Rollers in pairs carry the upper run of a robot's rubber track, whose flat inner face lies 53 mm above their axis. From the track's middle, drive lugs reach out to 48 mm and the belt ends at 75 mm, and each roller turns on a 20 × 42 × 12 mm sealed ball bearing whose inner side is 54 mm out. Where the track bends over the first pair, each roller takes up to about 320 N, in grit and water from -20 to 60 °C; 800 are needed a year.

With only 320 N to carry, wear and rust decide. Black cast nylon has no coating to lose and is kind to the belt. It is turned from bar to 106 mm, which suits the track's height.

The tread is 19 mm wide and starts 50 mm from the track's middle, 2 mm clear of the lugs. A 4 mm lip sets the bearing at 54 mm, and a circlip groove holds it from outside. Behind that groove the tread's width alone would leave 1.15 mm of nylon, so a 62 mm hub adds 4 mm more.

The seat is bored 0.24 mm under the bearing. From 20 to 60 °C nylon grows some 0.13 mm more than steel on this diameter, so about 0.1 mm of grip remains. Blanks are sawn from the bar, rough-bored and conditioned with moisture before the finish turning, or the seat would swell loose later; in a whole bar the water would take months to get that deep. Outer edges have 2 mm radii.

The part in CadQuery (millimetres):

```python
"""Return roller. z runs outward from the tread's inner face, which lies 50 mm from the track's middle."""

import cadquery as cq

BREAK = 0.5
ROLLER_D = 106
WHEEL_W = 19
WHEEL_EDGE = 2
WHEEL_HUB_D = 62
WHEEL_HUB_H = 4
WHEEL_BEARING, WHEEL_LIP, WHEEL_LIP_D = (20, 27, 42, 12), 4, 36  # 6004: bore, inner ring, outside, width
WHEEL_CLIP = (44.5, 1.85, 1.75, 36)  # DIN 472 42: groove, its width, ring, its bore
WHEEL_PRESS = 0.24  # in nylon that is conditioned before turning, so that it still grips at 60 C and after a wet season

WHEEL_SEAT_D, WHEEL_TOP, WHEEL_GROOVE = WHEEL_BEARING[2] - WHEEL_PRESS, WHEEL_W + WHEEL_HUB_H, WHEEL_LIP + WHEEL_BEARING[3]
d = ROLLER_D

# the corner between hub and wheel
r = WHEEL_HUB_D / 2 + 1
hub_root = cq.selectors.BoxSelector((-r, -r, WHEEL_W - 0.1), (r, r, WHEEL_W + 0.1), boundingbox=True)

groove = cq.Workplane("XY", origin=(0, 0, WHEEL_GROOVE)).circle(WHEEL_CLIP[0] / 2).extrude(WHEEL_CLIP[1])

result = (
    cq.Workplane("XY")
    .circle(d / 2)
    .extrude(WHEEL_W)
    .edges("%CIRCLE")
    .fillet(WHEEL_EDGE)
    .faces(">Z")
    .workplane()
    .circle(WHEEL_HUB_D / 2)
    .extrude(WHEEL_HUB_H)
    .faces(">Z")
    .edges()
    .fillet(WHEEL_EDGE)
    .edges(hub_root)
    .fillet(WHEEL_EDGE / 2)
    .faces(">Z")
    .workplane()
    .cboreHole(WHEEL_LIP_D, WHEEL_SEAT_D, WHEEL_TOP - WHEEL_LIP)
    .cut(groove)
    .faces(">Z")
    .edges(cq.selectors.RadiusNthSelector(0))
    .chamfer(2 * BREAK)
)
```
